- Last stop of a robot's elbow: a block on the arm below runs against a rubber buffer on this part.
- It stands in a bored socket in an aluminium casting, 30 H7 and 50 deep, with an M8 thread in the middle of its floor.
- The buffer is a tube, 50 outside, 30 inside, 24 long. The block presses on it sideways, centred 36 mm above the socket's mouth.
- The drive's peak torque of 1500 N m acts at a radius of 120 mm: 12.5 kN. The part must stay in use after that.
- In a run-away it must take up 170 J together with the buffer. The casting bears 30 kN; the part itself may be scrapped, and is changed on site.
- Indoors, splashes. 300 a year, plus spares.

The pin is a fuse: it should bend before the casting suffers. So it is turned from soft S355 steel, with a 23 mm neck between the 30 mm shank and the buffer. An M8 x 50 screw down its middle only keeps it in the socket. The screw's recess makes the neck hollow, 14 mm inside.

At 12.5 kN, 33 mm above the neck's root, the bending stress is 410 N m / 1030 mm³ = 398 MPa. That is over the yield of about 345, so the skin takes a small set the first time. The whole section folds only at (23³ - 14³) / 6 × 345 = 542 N m, or about 16.5 kN. I estimate 19 to 30 kN over 5 mm in a run-away, right up to the casting's limit; this must be tested.

A 4 mm radius eases the neck's root. The buffer is pushed over a 33 mm head and sits against a collar of the same size. The pin is zinc-plated against the splashes.

The part in FreeCAD (millimetres):

```python
"""Stop pin."""

import math
import FreeCAD as App
import Part
from FreeCAD import Vector

STOCK = 3  # a bore's cut starts 1 more than this above its face
LEAD_IN = 0.5  # chamfer at bores, spigots and shaft ends
PILOT_PLAY = 0.04
M8_CLEARANCE, M8_HEAD = 9, 13

# A stop pin. Its buffer starts at z = 0, so far above the mouth of the socket as its neck is long.
SHANK = 30
SOCKET = 50
NECK = 23
NECK_LENGTH = 22
FOOT = -NECK_LENGTH - SOCKET

BUFFER, PIN_HEAD = (30, 50, 24), (33, 3)  # the buffer can give 8.5 before the head is reached
NECK_ROOT = 4
PIN_FOOT = 38
PIN_END = BUFFER[2] + PIN_HEAD[1]


def turned(edges):
    """Revolves a closed outline in the XZ plane about the Z axis."""
    return Part.Face(Part.Wire(edges)).revolve(Vector(0, 0, 0), Vector(0, 0, 1), 360)


def lines(points):
    """Straight edges through points (radius, z)."""
    return Part.makePolygon([Vector(r, 0, z) for r, z in points]).Edges


def yielding_blank():
    """The pin before its neck and recess are cut. The buffer is pushed over the head, and sits between it and a collar."""
    shank = (SHANK - PILOT_PLAY) / 2
    head = PIN_HEAD[0] / 2
    seat = (BUFFER[0] - PILOT_PLAY) / 2
    bore = M8_CLEARANCE / 2
    collar = 4 - NECK_LENGTH
    points = [
        (shank - LEAD_IN, FOOT),
        (shank, FOOT + LEAD_IN),
        (shank, collar),
        (head - LEAD_IN, collar),
        (head, collar + LEAD_IN),
        (head, -LEAD_IN),
        (head - LEAD_IN, 0),
        (seat, 0),
        (seat, BUFFER[2]),
        (head - LEAD_IN, BUFFER[2]),
        (head, BUFFER[2] + LEAD_IN),
        (head, PIN_END - LEAD_IN),
        (head - LEAD_IN, PIN_END),
        (bore + LEAD_IN, PIN_END),
        (bore, PIN_END - LEAD_IN),
        (bore, FOOT + LEAD_IN),
        (bore + LEAD_IN, FOOT),
    ]
    return turned(lines(points + points[:1]))


def pin_recess():
    r = (M8_HEAD + 1) / 2
    top, floor = PIN_END + STOCK + 1, FOOT + PIN_FOOT
    points = [
        (0, top),
        (r + LEAD_IN, top),
        (r + LEAD_IN, PIN_END),
        (r, PIN_END - LEAD_IN),
        (r, floor),
        (0, floor),
    ]
    return turned(lines(points + points[:1]))


def neck_groove():
    """From the collar down a 30 degree slope, along the neck and round its root up to the shank."""
    r, collar, shank, root = NECK / 2, PIN_HEAD[0] / 2 + 0.5, SHANK / 2 + 0.5, 1.5 - NECK_LENGTH
    # the root's arc turns 45 degrees, from the neck to the slope up to the shank
    run = NECK_ROOT * math.tan(math.radians(22.5))
    centre = Vector(r + NECK_ROOT, 0, root + run)
    start, middle, end = [
        centre - Vector(math.cos(math.radians(a)), 0, math.sin(math.radians(a))) * NECK_ROOT
        for a in (0, 22.5, 45)
    ]
    edges = lines([(collar, -1.5), (r, -1.5 - (collar - r) * math.sqrt(3)), (start.x, start.z)])
    edges.append(Part.Arc(start, middle, end).toShape())
    edges += lines([(end.x, end.z), (shank, root - shank + r), (SHANK, -1.5), (collar, -1.5)])
    return turned(edges)


piece = yielding_blank()
piece = piece.cut(neck_groove())
piece = piece.cut(pin_recess())

result = piece.removeSplitter()
Part.show(result)
```
